Needed 2,000,000 times a year, this is the body of a finger pump that hangs in a bottle neck of 10.65 mm smallest bore, on a flange over a gasket. Heights are from the flange's underside: a closure presses on the flange at 1 mm and has a 12.2 mm hole through a deck whose top is at 3.45 mm; a retainer disc, 10.5 mm across and 1 mm thick, must be held down with its top at 2.2 mm against 6.9 N; a piston with 7.35 and 7.45 mm lips moves 5.2 mm down, its lip tips at −3.7 and 0.1 mm at rest, when the air inlet must be shut. A 5.9 mm plunger head must stop at −9.9 mm under 60 N, a 4.5 mm spring stands at −19.8 mm, a 3 mm inlet ball rests with its centre at −22.2 mm and lifts 1 mm, a 3.5 mm dip tube ends at −24.2 mm, and the chamber sees 3 bar.

One PP moulding does all this, because PP snaps well and resists cosmetics. The bore tapers from 7.3 to 7.1 mm, enough to free the core. Walls of about 0.8 mm keep the outside at 9 mm, so air passes in the neck.

At −9.9 mm the bore steps in to a floor that stops the plunger at about 10 MPa. Below it four ribs carry the spring and guide the ball, and their nibs, 2.8 mm across, keep the ball in over its conical seat. A 1 mm vent at −1.8 mm lies between the resting lips.

Two hooks catch the retainer by 0.3 mm. Each has an 8 mm window below it, through which a mould slide forms the hook's face and which lets its ends give. A barb of 12.7 mm snaps through the closure's deck. The tube socket has a funnel, a 3.3 mm bore and a 3.2 mm bead that bites.

The part in CadQuery (millimetres):

```python
"""Housing."""

from math import radians, sin, sqrt, tan
import cadquery as cq

DRAFT, FINE_DRAFT = (2 * tan(radians(angle)) for angle in (0.8, 0.55))  # change of diameter for each mm along the draw; fine on guides
WALL, ROOT_R = 0.75, 0.25  # mouldings and their inside corners
PRESS = 0.1
LEAD_IN, LAND, SNAP_PLAY = 0.4, 0.3, 0.2  # of seats and snaps
VALVE_LIFT, PISTON_TRAVEL, BALL_LIFT = 0.8, 5.2, 1  # dose 0.21 ml
STROKE = VALVE_LIFT + PISTON_TRAVEL
BOTTLE_H = 65
GASKET_T = 1
GASKET_SQUEEZE = 0.15
CLOSURE_Z = 49.4
SHOULDER_Z = 19.9
FLANGE_D, FLANGE_T = 15.8, 1
MOUTH_D, MOUTH_BORE, MOUTH_H, BARB = 12, 10.5, 5, 0.35
CATCH, HOOK_ARC, WINDOW_W = 0.3, 70, 8  # two hooks over the retainer, each above a wider window that frees its ends and takes the mould's slide
BORE, BORE_TAPER, BORE_TOP, CYLINDER_D, VENT_D = 7.3, 0.2, 0.4, 8.7, 1
CHAMBER_D, CHAMBER_L = 6.3, 19.8
FLUTES, FLUTE_W, FLUTE_H, FLUTE_END = 20, 0.5, 0.15, 18.5
SOCKET_D = 5
SOCKET_TOP, SOCKET_L, TUBE_BEAD_Z, HOUSING_L = 22, 7.3, 1.9, 31.5
BALL_D, SEAT_ANGLE, BALL_DEPTH = 3, 30, 22.2
GUIDES, GUIDE_W, GUIDE_D, NIB_D = 4, 0.7, 3.2, 2.8
RETAINER_T = 1
NOSE_L = 2.3
PISTON_T = 1.4
HEAD_T = 1
HEAD_DROP = 0.4
TUBE_D = 3.5
TUBE_BORE, TUBE_PRESS = 2, 0.2
FLANGE_Z = BOTTLE_H + GASKET_T - GASKET_SQUEEZE
RETAINER_Z = FLANGE_Z + FLANGE_T + SNAP_PLAY  # the spring holds it up against its catch
PISTON_Z = RETAINER_Z - NOSE_L - PISTON_T
DECK_Z = CLOSURE_Z + SHOULDER_Z
BARB_Z = DECK_Z + SNAP_PLAY
HEAD_Z = PISTON_Z - HEAD_DROP - HEAD_T
CYLINDER_L = FLANGE_Z - HEAD_Z + STROKE  # its floor stops the valve core's head
VENT_Z = PISTON_Z + PISTON_T / 2


def turned(*corners, arc=360):
    """Revolves an outline about Z. A corner is (diameter, z), or (diameter, z, radius) if it is rounded."""
    points = [(d / 2, z) for d, z, *_ in corners]
    outline = cq.Sketch().polygon(points + points[:1])
    for d, z, *radius in corners:
        if radius:
            outline.reset().vertices(cq.selectors.NearestToPointSelector((d / 2, z, 0))).fillet(*radius)
    outline.reset()
    return cq.Workplane("XZ").placeSketch(outline).revolve(arc, (0, 0, 0), (0, 1, 0))


barb = BARB_Z - FLANGE_Z
catch = RETAINER_Z + RETAINER_T - FLANGE_Z
step = -CYLINDER_L - 1
taper = DRAFT * (CHAMBER_L + step)
chamber_bore = CHAMBER_D - 2 * WALL
grip_d, bead, tube_end = TUBE_D - TUBE_PRESS, TUBE_BEAD_Z - HOUSING_L, SOCKET_L - HOUSING_L
apex = -BALL_DEPTH - BALL_D / 2 / sin(radians(SEAT_ANGLE))
seat = [(d, apex + d / 2 / tan(radians(SEAT_ANGLE))) for d in (TUBE_BORE, SOCKET_D - 2 * WALL)]
nib = BALL_LIFT - BALL_DEPTH + sqrt(BALL_D**2 - NIB_D**2) / 2

# Socket, spring chamber, cylinder, flange, and the mouth with its barb for the closure
housing = turned(
    (0, -HOUSING_L), (SOCKET_D - FINE_DRAFT * (HOUSING_L - SOCKET_TOP), -HOUSING_L), (SOCKET_D, -SOCKET_TOP, 1),
    (CHAMBER_D, -CHAMBER_L, 1), (CHAMBER_D + taper, step - 0.5), (CYLINDER_D, step + 0.6, WALL),
    (CYLINDER_D + DRAFT * CYLINDER_L, 0), (FLANGE_D, 0), (FLANGE_D, FLANGE_T), (MOUTH_D, FLANGE_T, ROOT_R),
    (MOUTH_D, barb), (MOUTH_D + 2 * BARB, barb), (MOUTH_D + 2 * BARB, barb + LAND), (MOUTH_D, MOUTH_H), (0, MOUTH_H))

# Flutes on the spring chamber
flute = cq.Solid.makeCone(FLUTE_W / 2, (FLUTE_W + taper) / 2, FLUTE_END + step)
flutes = (
    cq.Workplane("XY", origin=(0, 0, -FLUTE_END))
    .polarArray(CHAMBER_D / 2 + FLUTE_H - FLUTE_W / 2, 0, 360, FLUTES)
    .eachpoint(lambda loc: flute.moved(loc), True)
)
housing = housing.union(flutes)

# Socket, with a funnel for the dip tube and a bead that bites it
housing = housing.cut(turned(
    (0, -HOUSING_L), (TUBE_D + LAND, -HOUSING_L), (grip_d, 2 * LEAD_IN - HOUSING_L), (grip_d, bead - LEAD_IN), (grip_d - PRESS, bead),
    (grip_d, bead + LAND), (grip_d, tube_end), (0, tube_end)))

# Ball seat, spring chamber, the floor that ends the stroke, bore and mouth
housing = housing.cut(turned(
    (0, tube_end), (TUBE_BORE, tube_end), *seat, (chamber_bore, -CHAMBER_L), (chamber_bore + taper, -CYLINDER_L, 0.1),
    (BORE - BORE_TAPER, -CYLINDER_L, ROOT_R), (BORE, BORE_TOP), (BORE + 0.6, FLANGE_T), (MOUTH_BORE, FLANGE_T),
    (MOUTH_BORE, catch), (MOUTH_BORE + 0.1, MOUTH_H), (0, MOUTH_H)))

# Hooks that hold the retainer, and their windows; the closure's deck keeps them from spreading
hook = turned(
    (MOUTH_BORE + WALL, catch), (MOUTH_BORE - 2 * CATCH, catch), (MOUTH_BORE - 2 * CATCH, catch + LAND),
    (MOUTH_BORE + WALL, MOUTH_H), arc=HOOK_ARC)
for angle in (0, 180):
    housing = housing.union(hook.rotate((0, 0, 0), (0, 0, 1), angle - HOOK_ARC / 2))
window = cq.Workplane("XY", origin=(0, 0, FLANGE_T)).box(FLANGE_D, WINDOW_W, catch - FLANGE_T, centered=(True, True, False))
housing = housing.cut(window)

# Ribs that guide the ball, keep it under their nibs and carry the spring
foot = -BALL_DEPTH - LEAD_IN
guide = (
    cq.Workplane("XZ")
    .polyline([(GUIDE_D / 2, foot), (GUIDE_D / 2 + LAND, foot), (chamber_bore / 2 + LAND, -CHAMBER_L),
               (GUIDE_D / 2, -CHAMBER_L), (NIB_D / 2, nib + LAND), (NIB_D / 2, nib), (GUIDE_D / 2, nib - LEAD_IN)])
    .close()
    .extrude(GUIDE_W / 2, both=True)
)
for i in range(GUIDES):
    housing = housing.union(guide.rotate((0, 0, 0), (0, 0, 1), 45 + i * 360 / GUIDES))

# Vent, which lies between the piston's lips at rest
vent = cq.Workplane("YZ", origin=(0, 0, VENT_Z - FLANGE_Z)).circle(VENT_D / 2).extrude(CYLINDER_D)
housing = housing.cut(vent)

result = housing
```
